Two of these go into each heater, 60,000 a year. One lies above and one below a flat wire winding at 220 V, and each keeps it off earthed aluminium while letting half of the 100 W through.

From the centre of the element:
- The winding covers 83 × 69 mm, centred at y +2.5, in a frame 93 × 105 × 2 mm.
- The metal walls beside it are 94.8 mm apart; the metal above is 105 mm long.
- Four M3 screws pass through at x ±32.4, y ±46.
- The walls above are 2.7 mm deep and must not touch the plate below when frame and both sheets are clamped.

The wire may reach 380 °C. The heater is tested at 2,000 V. The sheet is laid in by hand, dry, and must go over its screws wherever it lies between the walls.

Rigid muscovite board bears 500 °C and insulates at around 20 kV per mm, so 0.5 mm has ample margin over the 2,000 V test. Thicker board would only hold heat back: 50 W over 83 × 69 mm is 0.87 W/cm², which costs about 17 K in 0.5 mm at 0.25 W/mK.

Two sheets and the 2 mm frame make 3.0 mm. That is 0.3 mm more than the walls' depth, so the clamping force stays in the mica.

The outline is 93 × 105 mm, with 0.9 mm free at each wall. The screw holes are 5 mm, which lets the sheet shift 1.0 mm round an M3 screw. That is more than the walls allow sideways, so no sideways position blocks a screw. Lengthwise no wall guides the sheet, and when it lies against a side wall only √(1.0² − 0.9²) = 0.4 mm of shift is left that way, so it must be laid with its ends flush with those of the metal above. Both sheets are the same, and a steel-rule die cuts outline and holes in one stroke.

The part in build123d (millimetres):

```python
"""Insulating sheet."""

from build123d import *

BODY_L = 105
FIN_PITCH = 10.8
SCREW_X, SCREW_Y = 3 * FIN_PITCH, BODY_L / 2 - 6.5
SCREWS = [(sx * SCREW_X, sy * SCREW_Y) for sy in (-1, 1) for sx in (-1, 1)]
SHEET_W = 93
SHEET_T = 0.5
SHEET_R = 0.5
SHEET_HOLE = 5  # passes its screw at any sideways position between the walls, with the sheet's ends flush with the metal's

with BuildPart() as sheet:
    with BuildSketch():
        RectangleRounded(SHEET_W, BODY_L, SHEET_R)
        with Locations(SCREWS):
            Circle(SHEET_HOLE / 2, mode=Mode.SUBTRACT)
    extrude(amount=SHEET_T)

result = sheet.part
```
